Needed: 180,000 solenoid plungers a year, for a circuit breaker that opens its contact by a direct knock when a short circuit occurs.

All heights are measured upwards from the inner face of the solenoid's lower yoke plate.

- The plunger slides in an insulating tube of 8.5 mm bore.
- The fixed core's face is at 9 mm, and has a 3.6 mm spring pocket in its middle. A stop in the housing is at 24 mm. The stroke between them is 3.2 mm.
- The upper yoke plate lies between 21.5 and 23.5 mm, and the flux enters the resting plunger there.
- An insulating push rod, 2 mm in diameter and 30.9 mm long, moves with the plunger. At rest its lower tip must be 13.2 mm below the datum.
- A return spring, 2.6 mm inside and 3.3 mm outside, surrounds the rod and presses on the plunger from below.
- The rod passes on a thrust of about 13 N at pull-in, and more in a larger fault.

Stop, core and stroke settle the length: 24 - 9 - 3.2 = 11.8 mm. At rest the plunger then reaches right through the upper yoke plate, where the flux crosses into it.

Its diameter is 8.3 mm in the 8.5 mm tube. The 0.1 mm all round lets it slide and adds little to the air gap that the flux must cross. Apart from the rod's socket it is solid, to keep its magnetic section. C10C is a soft low-carbon steel, good for flux and for cold heading, which forms the slug and its socket without turning.

The socket is blind, 2.1 mm wide and 5.5 mm deep, which puts the rod's tip at the required height. When the plunger strikes, the socket's floor pushes the rod, so the glue around it only has to keep the rod in place.

Chamfers of 0.3 mm ease the ends into the tube. At the socket the chamfer opens to 2.7 mm, which still leaves a seat for the 3.3 mm spring. The surface is zinc-plated.

The model, in CadQuery:

```python
"""Plunger. Z = 0 is its lower end, with the rod's socket; at rest that is 12.2 mm above the yoke plate's inner face."""

import cadquery as cq

PLAY = 0.1
TUBE_L = 24
CORE_L = 9
STROKE = 3.2
PLUNGER_D = 8.3
ROD_D = 2
ROD_GRIP = 5.5
ROD_SEAT = ROD_D + PLAY
PLUNGER_L = TUBE_L - CORE_L - STROKE

plunger = (
    cq.Workplane("XY")
    .circle(PLUNGER_D / 2)
    .extrude(PLUNGER_L)
    .faces("<Z")
    .workplane()
    .hole(ROD_SEAT, ROD_GRIP)
    .faces("<Z or >Z")
    .edges()
    .chamfer(0.3)
)

result = plunger
```
